We need the middle section of a small DC motor's frame, 3,000 a year. It holds the two field magnets and carries their flux, 0.7 mWb a pole, from one to the other.

Measure from its front face. The end plate there is 66 mm across, with a spigot 57.45 mm in diameter and 2.5 mm long. The rear housing meets it at 58.5 mm, also 66 mm across, with a spigot of 58.95 x 2.5 mm. Each neighbour has a 1.6 mm hole, 2.2 mm deep, at a radius of 31 mm and 50 degrees from the x axis, for a 1.5 x 5 mm pin that fixes the angle.

The magnets are arcs of 58.9 mm outside and 43 mm inside diameter, 46 mm long and 135 degrees wide. They centre on the y axis, with their middles at 32.5 mm. They must not creep under 1.0 N m of peak torque. Two tie bolts clamp the section end to end. It is the motor's outer skin, in dry halls with rough handling.

The part has to conduct flux, so it is mild steel, turned from tube. A bore of 59 mm leaves 0.05 mm of glue round the magnets and a wall of 3.5 mm. Half the flux over 3.5 x 58.5 mm is 1.7 T, so there is nothing to spare for a thinner wall.

The front bore is 57.5 mm, to suit the smaller spigot. The step between the bores, 0.75 mm high and 9.5 mm from the front, is the shoulder that the magnets stand on. Their place then doesn't depend on the glue.

Four radial holes of 1.5 mm at mid-magnet take roll pins, one beside each magnet edge, which carry the torque. A 5 mm pin sunk 0.2 mm below the skin stands 1.7 mm into the bore. Each end face has a blind hole, 1.5 mm wide and 3.2 mm deep, which leaves 1.8 mm of the locating pin standing out. Paint protects the outside.

The model, in CadQuery:

```python
"""Magnet tube."""

import math
import cadquery as cq

EDGE = 0.3
FRAME_D, FRAME_BORE = 66, 59
FRONT_BORE = 57.5  # of the tube, whose step is the magnets' shoulder
PLATE_T = 8
TUBE_L = 58.5
TUBE_Z = PLATE_T
PIN_D = 1.5
PIN_L = 5
PIN_OUT = 1.8
PIN_ANGLE = 50
TUBE_PIN_R = 31
PIN_SINK = 0.2
MAGNET_PLAY = 0.2
SHEET_T = 0.5
MOTOR_CORE_SHEETS, MOTOR_CORE_Z = 64, 24.5  # the armature's core, which sets the magnets' middle
MOTOR_ARC_L, MOTOR_ARC_ANGLE = 46, 135
MOTOR_MIDDLE_Z = MOTOR_CORE_Z + MOTOR_CORE_SHEETS * SHEET_T / 2


def slope(degrees):
    return math.tan(math.radians(degrees))


def polar(r, degrees):
    return r * math.cos(math.radians(degrees)), r * math.sin(math.radians(degrees))


def revolved(points):
    """A round piece from its half section through (radius, z) points."""
    return cq.Workplane("XZ").polyline(points).close().revolve(360, (0, 0, 0), (0, 1, 0))


def drilled(d, depth):
    """A blind hole from z = 0 downward, with the drill's point."""
    return revolved([(0, 0), (d / 2, 0), (d / 2, -depth), (0, -depth - d / 2 / slope(59))])


r, bore_r, lip_r = FRAME_D / 2, FRAME_BORE / 2, FRONT_BORE / 2
shoulder = MOTOR_MIDDLE_Z - MOTOR_ARC_L / 2 - TUBE_Z

tube = revolved([
    (bore_r + EDGE, TUBE_L),
    (bore_r, TUBE_L - EDGE),
    (bore_r, shoulder),
    (lip_r, shoulder),
    (lip_r, EDGE),
    (lip_r + EDGE, 0),
    (r - EDGE, 0),
    (r, EDGE),
    (r, TUBE_L - EDGE),
    (r - EDGE, TUBE_L),
])

# a pin hole in each end face
pin_x, pin_y = polar(TUBE_PIN_R, PIN_ANGLE)
end_hole = drilled(PIN_D, PIN_L - PIN_OUT)
tube = tube.cut(end_hole.mirror("XY").translate((pin_x, pin_y, 0)))
tube = tube.cut(end_hole.translate((pin_x, pin_y, TUBE_L)))

# four roll pins in the wall, one beside each edge of the two magnets
pin_r = r - PIN_SINK
angle = 90 - MOTOR_ARC_ANGLE / 2 - math.degrees((PIN_D / 2 + MAGNET_PLAY) / (pin_r - PIN_L))
wall_hole = (
    cq.Workplane("YZ", origin=(pin_r, 0, MOTOR_MIDDLE_Z - TUBE_Z))
    .circle(PIN_D / 2)
    .extrude(PIN_L, both=True)
)
for a in (angle, 180 - angle, 180 + angle, -angle):  # two on the +x side and two on the -x side
    tube = tube.cut(wall_hole.rotate((0, 0, 0), (0, 0, 1), a))

result = tube
```
